The iron core of a six-pole servo rotor is built from layers in three packs, each 21.5 mm long and turned 6.7 degrees against the last. This layer grips a shaft seat of 24.035 to 24.048 mm without a key, as the packs share 10 N m, and it places six magnet shells of 22 mm inner radius, 3 mm thick and 49 degrees wide, evenly round its edge. A pack is 42 of these layers and one end layer, which has three plain 2 mm holes on a 34 mm circle and no pegs. Packs are handled whole before they go on the shaft, and 2.52 million of these layers are needed a year.

Millions of thin layers mean a progressive die, in 0.5 mm M400-50A. The bore is punched to 23.96 mm with up to 0.06 mm over, so it is 0.015 to 0.088 mm tight on the seat and the packs are shrunk on hot, with no machining of the bore.

The outside is 44 mm across to suit the shells. Between two shells lies a gap of 11 degrees, 4.2 mm at that radius. A rib 3.9 mm wide and 1 mm high fills most of it and places the magnets without a jig.

Three half-sheared pegs, 2 mm across and 0.25 mm high, press into the pits of the next layer, so a pack leaves the die in one piece. The last pegs go into the holes of the 0.5 mm end layer and don't stand out of the pack. Six 6.5 mm holes lie under the middle of the poles, where little flux passes. They serve as pilots in the die and let pins set each pack's angle on the shaft.

The model, in FreeCAD:

```python
"""Rotor lamination."""

import math
import FreeCAD as App
import Part
from FreeCAD import Vector

SHEET_T = 0.5
POLES = 6
CORE_D = 44
CORE_RIB_W = 3.9
CORE_RIB_H = 1
CORE_HOLE = 6.5
CORE_HOLE_CIRCLE = 34
SHEET_BORE = 23.96  # as punched; the widest that the die gives is still tight on the shaft
INTERLOCK_D, INTERLOCK_H, INTERLOCK_FIT = 2, 0.25, 0.01  # half-sheared pegs, each pressed into the pit of the next sheet


def polar(radius, angle):
    return radius * math.cos(math.radians(angle)), radius * math.sin(math.radians(angle))


def around(point, count=4):
    """A point and its copies at even turns about the axis."""
    return [polar(math.hypot(*point), math.degrees(math.atan2(point[1], point[0])) + 360 * k / count) for k in range(count)]


CORE_HOLES, INTERLOCKS = around(polar(CORE_HOLE_CIRCLE / 2, 180 / POLES), POLES), around((CORE_HOLE_CIRCLE / 2, 0), 3)


def rotor_blank():
    sheet = Part.makeCylinder(CORE_D / 2, SHEET_T)
    # ribs that place the magnets
    rib = Part.makeBox(2 * CORE_RIB_H, CORE_RIB_W, SHEET_T, Vector(CORE_D / 2 - CORE_RIB_H, -CORE_RIB_W / 2, 0))
    ribs = [rib.rotated(Vector(0, 0, 0), Vector(0, 0, 1), 360 * k / POLES) for k in range(POLES)]
    sheet = sheet.multiFuse(ribs).removeSplitter()
    sheet = sheet.cut(Part.makeCylinder(SHEET_BORE / 2, SHEET_T))
    for x, y in CORE_HOLES:  # under the middle of each pole, where little flux passes
        sheet = sheet.cut(Part.makeCylinder(CORE_HOLE / 2, SHEET_T, Vector(x, y, 0)))
    return sheet


pegs = [Part.makeCylinder((INTERLOCK_D + INTERLOCK_FIT) / 2, SHEET_T + INTERLOCK_H, Vector(x, y, 0)) for x, y in INTERLOCKS]
sheet = rotor_blank().multiFuse(pegs).removeSplitter()
for x, y in INTERLOCKS:
    sheet = sheet.cut(Part.makeCylinder(INTERLOCK_D / 2, INTERLOCK_H, Vector(x, y, 0)))

result = sheet
Part.show(result)
```
